- Carries two motor drivers and a controller board inside a robot's base, and lifts out with them for service.
- Datum: centre of its four supports, at ±111 across and ±175 lengthwise, M4. They hold it 6.5 above the floor sheet.
- Room: -123 to +129 across, -208 to +303 lengthwise.
- Drivers: 230 g each, foot 75 x 118, both at 79 left. M4 screws from above at +151 and +39, and at +16 and -96. They shed heat through their feet.
- Board: on four posts with M3 studs 6 long, at -7 and +93 across, -100 and +60 lengthwise.
- No access from below once it is in place.
- 200 a year.

Everything is screwed down from above, so the threads must belong to the tray. Aluminium sheet, 3.04 mm 5052-H32, is thick enough to tap M3 directly for the board's posts: six pitches of thread. The drivers' M4 screws carry more and may be changed in service, so they get self-clinching nuts, pressed into 5.4 mm holes from below. Nuts and stud ends stand 2 to 3 mm under the sheet, inside the 6.5 mm available.

The same thickness spreads the drivers' heat over the whole 242 x 370 mm, and needs no folded edges to stay flat under half a kilogram of drivers. Laser cutting makes the outline and larger holes; the tapped ones are drilled in a jig. Corners have 5 mm radii. The metal stays bare, which helps heat pass from the drivers' feet.

The model, in CadQuery:

```python
"""Control tray. x = 0 lies 197 left of the brief's datum, midway between this tray and the power tray, which has the same outline; z = 0 is the underside."""

import cadquery as cq

CLEAR = {3: 3.4, 4: 4.5, 5: 5.5, 6: 6.6, 8: 9}  # ISO 273 medium
CLINCH = {3: (4.2, 6.3, 1.5), 4: (5.4, 7.9, 2)}  # self-clinching nuts: hole, body, height
GAUGE_11 = 3.04
TRAY_SIZE = (242, 370)
TRAY_X = 197
TRAY_SCREWS = [(TRAY_X + x, y) for x in (-111, 111) for y in (-175, 175)]
DRIVERS_AT, DRIVER_HOLES = ((118, 95), (118, -40)), 56
BOARD_AT = (240, -20)
BOARD_SIZE = (110, 170, 2)
BOARD_HOLES = [(x * (BOARD_SIZE[0] / 2 - 5), y * (BOARD_SIZE[1] / 2 - 5)) for x in (-1, 1) for y in (-1, 1)]

DRIVER_SCREWS = [(x, y + side * DRIVER_HOLES) for x, y in DRIVERS_AT for side in (-1, 1)]
BOARD_POSTS = [(BOARD_AT[0] + x, BOARD_AT[1] + y) for x, y in BOARD_HOLES]


def make_control_tray():
    return (
        cq.Workplane("XY")
        .moveTo(TRAY_X, 0)
        .rect(*TRAY_SIZE)
        .extrude(GAUGE_11)
        .edges("|Z")
        .fillet(5)
        .pushPoints(TRAY_SCREWS)
        .circle(CLEAR[4] / 2)
        .cutThruAll()
        .pushPoints(DRIVER_SCREWS)
        .circle(CLINCH[4][0] / 2)
        .cutThruAll()
        .pushPoints(BOARD_POSTS)
        .circle(3 / 2)
        .cutThruAll()
    )


result = make_control_tray()
```
